This plate closes the left side of a 2 kg drone's body, holds its frames and wing, takes the launch cord and slides on grass. We need 400 a year.

Datum: y aft from the wing's trailing edge, z up from the ground; sizes in mm.

- Cord, 10 thick: pulls 100 N forward near y -415, z 13; must drop out when slack.
- Bulkheads, 3 thick: front faces y -389 and -163, tenons z 26 to 48.
- Battery tray: tenons y -366 to -332 and -292 to -269, z 16 to 20.
- Pylon plate: y -32 to -8, z 25 to 29.
- Cover rail: y -185 to -163, z 59 to 62.
- All these enter 5.
- Cover batten: 3 thick, y -262; tongue z 54 to 57.5, 3.5 long; slides 62 forward, then lifts.
- Wing tubes: 12 at (-195, 36.5), 8 at (-100, 34.5); 38 N lift.
- M3 wing screw: (-240, 42).
- Servo socket, 10.4 x 4: passes through at (-176, 32).
- Top edge: z 62, falling from y -163 to 33 at the tail; nose slopes down 45° forward of y -392.3.

One plate has to be frame, skid and hook, so I use 9 mm birch plywood, painted against wet grass. Everything is cut from the inner face, so the router needs one set-up.

The mortises are 6 mm deep and leave 3 mm of unbroken wood outside. Three pockets, 7 mm deep, save weight. They stay clear of both wing tubes and the wing screw, which bear on the full thickness: 38 N / (12 × 9 mm²) = 0.35 MPa at the larger tube.

The cord bends the neck of a round lug, 15 mm across: 100 × 9 / (9 × 15² / 6) = 2.7 MPa. Behind it is a notch 12 mm wide. Its front face leans 1.5 mm, so the pull draws the cord in, and its rear face runs out in a gentle slope that lets the slack cord fall.

The plate touches the ground at lug and heel only; between them the edge rises 9 mm. The batten's slot has an upward opening 62 mm forward, where the cover lifts out.

The model, in build123d:

```python
"""Left side plate."""

from functools import cache
from math import atan2, cos, degrees, radians, sin, tan
from build123d import *

TOP_Z = 63  # top of the cover
WING_Z = 27  # flat underside of the wings
PLY, THICK_PLY = 3, 4  # frames and ribs; battery tray, pylon plate and spar ribs
SKIN = 1  # cover and deck
PLAY = 0.2  # round tenons, tubes and pieces that drop into a pocket
M3_CLEAR = 3.4
SIDE_T = 9
SIDE_POCKET, SIDE_MORTISE = 7, 6  # depths
RIM_Z = TOP_Z - SKIN
SEAM_Y = -163  # between cover and deck
TAIL_TOP_Z = 33
TAIL_LOW_Z = 20
LUG_Y, LUG_R = -431, 14
HOOK_W, HOOK_Z, HOOK_RAKE = 12, 18, 1.5  # notch for the ramp's elastic, up to 10 thick; its raked face draws the cord in
HOOK_RUN_OUT = 18  # the notch's rear face slopes gently, so that the overrun cord drops out
KEEL_Z = 9  # lower edge between lug and heel
HEEL_YS = (-185, -160, -130)
POCKET_R = 5
POCKET_RIM = 5
MAIN_POCKET = (-320, -254, 25, 49)  # from and to y and z; retainer and joiners bear on the full thickness
TAIL_POCKETS = ((-155, -110, 12), (-90, -42, 19))  # from and to y, lower edge
TENON_ZS = (26, 48)
NOSE_Y, NOSE_Z, NOSE_R = -413, 30, 8  # centre and radius of the body's round nose, which the slope touches
NOSE_SLOPE = 45
CHIN_SLOPE = 25
CREASE_R = 5
BATTEN_Y, BATTEN_H, BATTEN_TONGUE = -262, 8, (3.5, 3.5)  # under the cover; its tongues, long and high, run in the side plates
COVER_TRAVEL = 62  # forward, to the opening where the batten lifts out
DECK_SLOPE = degrees(atan2(RIM_Z - TAIL_TOP_Z, -SEAM_Y))
FLOOR_Z = 16
FRONT_Y = -389  # front face of the front bulkhead
REAR_Y = SEAM_Y  # front face of the rear bulkhead
RAIL_W = 22
MAIN_JOINER = (-195, 9.5, 12, 700)  # y, height over the wing's underside, diameter, length
REAR_JOINER = (-100, 7.5, 8, 400)
RETAINER = (-240, 15)  # y, height
LEAD_HOLE = (-176, 5)  # y, height
ROOT_SOCKET = (10.4, 4, 18)
PYLON_BASE_Z = 29
PLATE_ARM_YS = (-32, -8)
FLOOR_TENON_YS = ((-366, -332), (-292, -269))  # of the battery tray, in the side plates
TRAY_Z = FLOOR_Z + THICK_PLY


def rounded(*corners):
    """A polygon; a corner given as (x, y, r) is rounded."""
    with BuildSketch() as outline:
        Polygon(*[corner[:2] for corner in corners], align=None)
        for corner in corners:
            if len(corner) == 3:
                fillet(outline.vertices().sort_by_distance((*corner[:2], 0))[0], corner[2])
    return outline.sketch


def window(x0, x1, y0, y1, r):
    """A rectangle between two x and two y, with round corners."""
    with BuildSketch() as outline:
        with Locations(((x0 + x1) / 2, (y0 + y1) / 2)):
            RectangleRounded(abs(x1 - x0), abs(y1 - y0), r)
    return outline.sketch


def apex(r):
    """Where slope and chin would meet (y, z), for a nose radius r."""
    reach = r / sin(radians(NOSE_SLOPE + CHIN_SLOPE) / 2)
    lean = radians(NOSE_SLOPE - CHIN_SLOPE) / 2
    return NOSE_Y - reach * cos(lean), NOSE_Z - reach * sin(lean)


def on_slope(z, r=NOSE_R):
    """The point of the nose's slope at height z."""
    return apex(r)[0] + (z - apex(r)[1]) / tan(radians(NOSE_SLOPE)), z


def deck_z(y, below=0):
    """Height of the deck's top at y, or of a face that lies parallel below it."""
    return TAIL_TOP_Z - y * tan(radians(DECK_SLOPE)) - below / cos(radians(DECK_SLOPE))


def side_outline():
    """Seen along x: (y, z)."""
    back = LUG_Y + LUG_R
    with BuildSketch() as outline:
        add(rounded((0, TAIL_LOW_Z, 3), (0, TAIL_TOP_Z, 2), (SEAM_Y, RIM_Z), (*on_slope(RIM_Z), CREASE_R), on_slope(1.5 * LUG_R), (LUG_Y, 0),
                    (back + HOOK_RAKE, 0, 6), (back, HOOK_Z, 3.5), (back + HOOK_W, HOOK_Z, 3.5), (back + HOOK_W + HOOK_RUN_OUT, KEEL_Z, 6),
                    (HEEL_YS[0], KEEL_Z, 40), (HEEL_YS[1], 0, 40), (HEEL_YS[2], 0, 80)))
        with Locations((LUG_Y, LUG_R)):
            Circle(LUG_R)
        fillet(outline.vertices().sort_by_distance((*on_slope(2 * LUG_R), 0))[0], 4)
    return outline.sketch


def mortise(y0, y1, z0, z1):
    """A round-ended slot for a tenon of these sizes."""
    long, wide = sorted((y1 - y0, z1 - z0), reverse=True)
    with BuildSketch() as slot:
        with Locations(((y0 + y1) / 2, (z0 + z1) / 2)):
            SlotCenterToCenter(long, wide + PLAY, rotation=90 * (y1 - y0 == wide))
    return slot.sketch


def side_pockets():
    """Outline and depth of each pocket, mortise and slot in the inner face."""
    pockets = {"main pocket": (window(*MAIN_POCKET, POCKET_R), SIDE_POCKET)}
    for k, (front, back, low) in enumerate(TAIL_POCKETS, 1):
        corners = ((front, low), (back, low), (back, deck_z(back, POCKET_RIM)), (front, deck_z(front, POCKET_RIM)))
        pockets[f"tail pocket {k}"] = rounded(*[(*corner, POCKET_R) for corner in corners]), SIDE_POCKET
    for name, y in (("front mortise", FRONT_Y), ("rear mortise", REAR_Y)):
        pockets[name] = mortise(y, y + PLY, *TENON_ZS), SIDE_MORTISE
    for k, ys in enumerate(FLOOR_TENON_YS, 1):
        pockets[f"battery tray mortise {k}"] = mortise(*ys, FLOOR_Z, TRAY_Z), SIDE_MORTISE
    pockets["pylon plate mortise"] = mortise(*PLATE_ARM_YS, PYLON_BASE_Z - THICK_PLY, PYLON_BASE_Z), SIDE_MORTISE
    pockets["rail rebate"] = window(SEAM_Y - RAIL_W - 1.6, SEAM_Y + 1.6, RIM_Z - PLY, RIM_Z + 2 * PLY, 1.6), SIDE_MORTISE
    (long, high), low, entry = BATTEN_TONGUE, RIM_Z - BATTEN_H - 2 * PLAY, BATTEN_Y - COVER_TRAVEL
    pockets["batten slot"] = window(entry - PLY, BATTEN_Y + PLY + 1, low, RIM_Z - BATTEN_H + high + PLAY, 1.6), long + 1
    pockets["batten entry"] = window(entry - PLY, entry + PLY, low, RIM_Z + PLY, 1.6), long + 1
    y, z = LEAD_HOLE[0], WING_Z + LEAD_HOLE[1]
    pockets["servo socket slot"] = mortise(y - ROOT_SOCKET[0] / 2, y + ROOT_SOCKET[0] / 2, z - ROOT_SOCKET[1] / 2, z + ROOT_SOCKET[1] / 2), SIDE_T
    return pockets


def side_holes():
    """(y, z, diameter) of the holes for joiners and wing retainer."""
    holes = [(*joiner[:2], joiner[2] + PLAY / 2) for joiner in (MAIN_JOINER, REAR_JOINER)] + [(*RETAINER, M3_CLEAR)]
    return [(y, WING_Z + z, d) for y, z, d in holes]


@cache
def make_left_side_plate():
    """Its inner face lies on x = 0."""
    with BuildPart() as plate:
        with BuildSketch(Plane.YZ):
            add(side_outline())
            for y, z, d in side_holes():
                with Locations((y, z)):
                    Circle(d / 2, mode=Mode.SUBTRACT)
        extrude(amount=SIDE_T, dir=(1, 0, 0))
        for outline, depth in side_pockets().values():
            extrude(Plane.YZ * outline, amount=depth, dir=(1, 0, 0), mode=Mode.SUBTRACT)
    return plate.part


result = make_left_side_plate()
```
